Design the clear cover over a valve's position indicator, to be read from across a plant room.

The datum is the switch box's top face, on the indicator's axis.

- Inside stands a black mask: a half ball of 23.5 mm radius centred 3 mm above the datum, with a foot 47.6 mm across. It has a key 3 mm wide and 2 mm high at +x, reaching 27.5 mm from the axis, which this part must hold against turning.
- Seal: a 58 x 1.5 mm O-ring, in a groove in the box's top.
- Fixing: four M4 x 8 pan-head screws at x, y = ±26, in threads 6.2 mm deep.
- IP65; hosed down, and may be knocked by tools.
- 5,000 a year.

Clear, and able to take a knock, means polycarbonate. It is injection moulded in polished steel, with the gate on the flange so that its mark stays out of view.

The window is a half ball of 26 mm outside radius with an even 2 mm wall, which moulds without sinks or distortion. Its 24 mm inside radius leaves 0.5 mm round the mask and 0.2 mm at the mask's foot.

The flange is 3 mm thick and 70 mm across, so it covers the O-ring with about 4.5 mm to spare. Four rounded ears carry the 4.5 mm screw holes outside the seal, where they cannot leak into the box. With 3 mm under the head, an M4 x 8 screw has 5 mm of thread and does not bottom.

A notch 3.2 mm wide and 2.2 mm high takes the mask's key. It ends 27.6 mm from the axis, short of the O-ring at 29 mm, so the sealing face stays whole.

CAD program (build123d, mm):

```python
"""Dome."""

from build123d import *

SLIP = 0.1


def corners(x, y):
    return [(x, y), (-x, y), (-x, -y), (x, -y)]


BASE_FACE = Plane((0, 0, 0), (1, 0, 0), (0, 0, -1))
DOME_R = 26
DOME_FLANGE = 3
DOME_FLANGE_D = 70
DOME_SCREWS = corners(26, 26)
MASK_KEY = (5, 3, 2)
UP = (Align.CENTER, Align.CENTER, Align.MIN)
CUT = Mode.SUBTRACT


def rounded(points, radius):
    with BuildSketch() as s:
        Polygon(*points, align=None)
        fillet(s.vertices(), radius)
    return s.sketch


def half_ball(r, wall, skirt, windows=None):
    """A hollow half ball on a short skirt; windows: the bearing of two opposite quarter openings."""
    with BuildPart() as p:
        with BuildSketch(Plane.XZ):
            with BuildLine():
                for size in (r, r - wall):
                    CenterArc((0, skirt), size, 0, 90)
                Polyline((r, skirt), (r, 0), (r - wall, 0), (r - wall, skirt))
                Line((0, skirt + r), (0, skirt + r - wall))
            make_face()
        revolve(axis=Axis.Z)
        if windows is not None:
            with BuildSketch(BASE_FACE.offset(-skirt - r)), PolarLocations(2, 2, windows):
                add(rounded([(0, 0), (2 * r, -2 * r), (2 * r, 2 * r)], 3))
            extrude(amount=r - 1, taper=1, mode=CUT)
    return p.part


with BuildPart() as p:
    with BuildSketch():
        Circle(DOME_FLANGE_D / 2)
        with Locations(DOME_SCREWS):
            Circle(4.7)
            Circle(2.25, mode=CUT)
        Circle(DOME_R - 1, mode=CUT)
    extrude(amount=DOME_FLANGE)
    add(half_ball(DOME_R, 2, DOME_FLANGE))
    with Locations((DOME_R - 1, 0)):
        Box(*[size + 2 * SLIP for size in MASK_KEY], align=UP, mode=CUT)

result = p.part
```
